Under this cover sits the dust bin of a robot vacuum; the user lifts its rear edge with a finger and swings it open by 105°. Measured from the body's centre on the floor, front +y, it fills a recess of 190.4 x 170.4 with 55.7 corners, centred at y -12.5, floor at 59, flush with the deck at 62. It turns about y 78, z 57.5, in seats 3.15 wide from x ±42.3 to ±46.5, hidden under a deck whose edge is at y 72.7 and underside at 59.7; windows in the recess at x ±23.4 to ±46.8, y 57 to 76, lead there. Two lips at x ±36, y -94.7, z 46.5, below windows in the recess at x ±30.1 to ±41.9, y -95.7 to -91.1, can hold it shut. The bin's top lies at 57.6 and is pushed up with 1.4 N. Open against its stop, it takes a nudge of 1 N at the free edge. Yearly number: 100,000.

A large flush panel with hinge and catches in one piece suits moulded ABS. The plate is 189 x 169 x 2, which leaves a gap of 0.7, and a low rim stiffens it down to the recess floor.

The hinge axis lies 6 ahead of the lid's edge, under the deck. Two curved arms, 18 wide and 4 thick, therefore reach round the deck's edge and end in 3 mm pegs. At the stop the arms bear 5.3 from the axis, so 1 N at 175 mm puts 175 / 5.3 = 33 N on the pegs: 17 N on each while both arms bear alike, but up to 33 N on one if the other arm stands clear. At 2.25 mm from the arm that is 28 MPa, and the lid's own weight adds a tenth: 31 MPa. ABS yields at about 40, so the peg holds, with little to spare.

Two sprung leaves, 10 wide, hook 0.6 under the lips; I expect about 9 N at the edge to open them, to be tested. Three ribs reach down to 57.6 and hold the bin.

Arms, pegs and barbs undercut the mould, so it has four slides.

The model, in FreeCAD:

```python
"""Lid."""

import math
import FreeCAD as App
import Part
from FreeCAD import Vector

DRAFT = 0.6  # inside walls, bosses and ribs
THIN = 1.6  # inner mouldings
RADIUS = 140
HEIGHT = 62
LID_W, LID_L, LID_R, LID_Y = 189, 169, 55, -12.5
LID_T = 2
LID_FRONT, LID_BACK = LID_Y + LID_L / 2, LID_Y - LID_L / 2
RECESS = 59  # floor under the lid
HINGE_Y, HINGE_Z = 78, 57.5
NECK_X, NECK_W, NECK_R = 24, 18, (7.3, 11.3)  # swan necks
PEG_D, PEG_L = 3, 4.2
LID_OPEN = 105
CATCH_X, CATCH_Y, CATCH_Z, CATCH_W, CATCH_T, CATCH_BARB = 36, -94.6, 46.5, 10, 1.35, 0.6  # about 9 N at the lid's rear edge opens the pair
BIN_BACK = -82
BIN_FRONT = 49
BIN_TOP = 56

ORIGIN = Vector(0, 0, 0)
X_AXIS = Vector(1, 0, 0)
Z_AXIS = Vector(0, 0, 1)


def outline(*corners):
    """A flat polygon."""
    points = [Vector(*c) for c in corners]
    return Part.Face(Part.makePolygon(points + points[:1]))


def block(w, l, x, y, z0, z1):
    """A box centred on (x, y), from z0 up to z1."""
    return Part.makeBox(w, l, z1 - z0, Vector(x - w / 2, y - l / 2, z0))


def leaning(x0, x1, y0, y1, z0, z1, draft=DRAFT):
    """A block at full size on z0, drawn to z1 with its x sides leaning in."""
    lean = abs(z1 - z0) * math.tan(math.radians(draft))
    face = outline((x0, y0, z0), (x1, y0, z0), (x1 - lean, y0, z1), (x0 + lean, y0, z1))
    return face.extrude(Vector(0, y1 - y0, 0))


def polar(r, degrees):
    return r * math.cos(math.radians(degrees)), r * math.sin(math.radians(degrees))


def mirrored(x, y):
    return [(-x, y), (x, y)]


def lid_plan(z0, z1, grow=0):
    plan = block(LID_W + 2 * grow, LID_L + 2 * grow, 0, LID_Y, z0, z1)
    corners = [e for e in plan.Edges if e.BoundBox.XLength < 0.01 and e.BoundBox.YLength < 0.01]
    return plan.makeFillet(LID_R + grow, corners)


def lid_bevel(z0, z1, draft):
    """The lid's plan at full size on z0, leaning in down to z1."""
    lean = (z0 - z1) * math.tan(math.radians(draft))
    cx, cy = LID_W / 2 - LID_R, LID_L / 2 - LID_R
    across = leaning(-LID_W / 2, LID_W / 2, -cy, cy, z0, z1, draft)
    along = leaning(-LID_L / 2, LID_L / 2, -cx, cx, z0, z1, draft).rotated(ORIGIN, Z_AXIS, 90)
    corners = []
    for x, y, turn in [(cx, cy, 0), (-cx, cy, 90), (-cx, -cy, 180), (cx, -cy, 270)]:
        corner = Part.makeCone(LID_R - lean, LID_R, z0 - z1, ORIGIN, Z_AXIS, 90)
        corners.append(corner.rotated(ORIGIN, Z_AXIS, turn).translated(Vector(x, y, z1)))
    return across.multiFuse([along] + corners).removeSplitter().translated(Vector(0, LID_Y, 0))


def swan_neck():
    """The lid's arm: an arc about the hinge that passes under the deck's edge."""
    start, end = 158, 179 + LID_OPEN  # open, the arm lies under the deck's edge
    x0, x1 = NECK_X, NECK_X + NECK_W
    lean = NECK_W * math.tan(math.radians(DRAFT))

    def sector(r, a0, a1, lean):
        face = outline((x0, 0, 0), (x1, 0, 0), (x1, r - lean, 0), (x0, r, 0))
        return face.rotated(ORIGIN, X_AXIS, a0).revolve(ORIGIN, X_AXIS, a1 - a0)

    top = HEIGHT - HINGE_Z - 1
    root = outline((x0, -NECK_R[1], 0), (x0, 0, 0), (x0, 0, top), (x0, -NECK_R[1], top))
    root = root.extrude(Vector(NECK_W, lean, 0))
    beyond = outline((x0, 0, 0), (x0, *polar(2 * NECK_R[1], start - 60)), (x0, *polar(2 * NECK_R[1], start)))
    beyond = beyond.extrude(Vector(NECK_W, *polar(lean, start + 90)))
    arm = sector(NECK_R[1], 180, end, lean).fuse(root)
    arm = arm.cut(sector(NECK_R[0], 90, 450, -lean)).cut(beyond)

    # spoke from the hinge to the end of the arc
    reach = sum(NECK_R) / 2
    r = (NECK_R[1] - NECK_R[0] + 0.2) / 2
    spoke = outline((x0, 0, -r), (x0, 0, r), (x1, 0, r - lean), (x1, 0, lean - r)).extrude(Vector(0, reach, 0))
    spoke = spoke.multiFuse([sector(r, 90, 270, lean),
                             sector(r, -90, 90, lean).translated(Vector(0, reach, 0))])
    spoke = spoke.rotated(ORIGIN, X_AXIS, end)
    return arm.fuse(spoke).removeSplitter().translated(Vector(0, HINGE_Y, HINGE_Z))


under = HEIGHT - LID_T
lid = lid_plan(HEIGHT - 0.6, HEIGHT).fuse(lid_bevel(HEIGHT - 0.6, under, 35))
land = block(2, 8, LID_W / 2 - 1, LID_Y, under, HEIGHT - 0.6)  # land for the gate
lid = lid.fuse(land).removeSplitter()

rim = lid_plan(RECESS, under, -2.2).cut(lid_plan(RECESS, under, -3.5))
for x, y in mirrored(NECK_X + NECK_W / 2, LID_FRONT):
    rim = rim.cut(block(NECK_W + 8, 20, x, y, RECESS - 1, under + 1))
for x, y in mirrored(CATCH_X, LID_BACK):
    rim = rim.cut(block(CATCH_W + 4, 20, x, y, RECESS - 1, under + 1))

ribs = [block(1.4, BIN_FRONT - BIN_BACK - 20, x, (BIN_FRONT + BIN_BACK) / 2, BIN_TOP + THIN, under)
        for x in (-50, 0, 50)]  # ribs that hold the bin down

neck = swan_neck().common(leaning(NECK_X, NECK_X + NECK_W, 0, RADIUS, HEIGHT, HINGE_Z - NECK_R[1] - 1))
peg = Part.makeCylinder(PEG_D / 2, NECK_W + PEG_L - 1, Vector(NECK_X + 1, HINGE_Y, HINGE_Z), X_AXIS)
neck = neck.fuse(peg)

tip = CATCH_Z - 2.6
profile = [(CATCH_Y, under), (CATCH_Y + 0.1, CATCH_Z + 0.2), (CATCH_Y - 0.1 - CATCH_BARB, CATCH_Z - 0.6),
           (CATCH_Y - 0.1 - CATCH_BARB, CATCH_Z - 0.9), (CATCH_Y + 0.2, tip), (CATCH_Y + CATCH_T, tip),
           (CATCH_Y + CATCH_T + 0.15, under)]
catch = outline(*[(CATCH_X - CATCH_W, y, z) for y, z in profile]).extrude(Vector(2 * CATCH_W, 0, 0))
catch = catch.common(leaning(CATCH_X - CATCH_W / 2, CATCH_X + CATCH_W / 2, CATCH_Y - 5, CATCH_Y + 5, under, tip - 1))

lid = lid.multiFuse([rim] + ribs + [neck, catch, neck.mirror(ORIGIN, X_AXIS), catch.mirror(ORIGIN, X_AXIS)])

result = lid.removeSplitter()
Part.show(result)
```
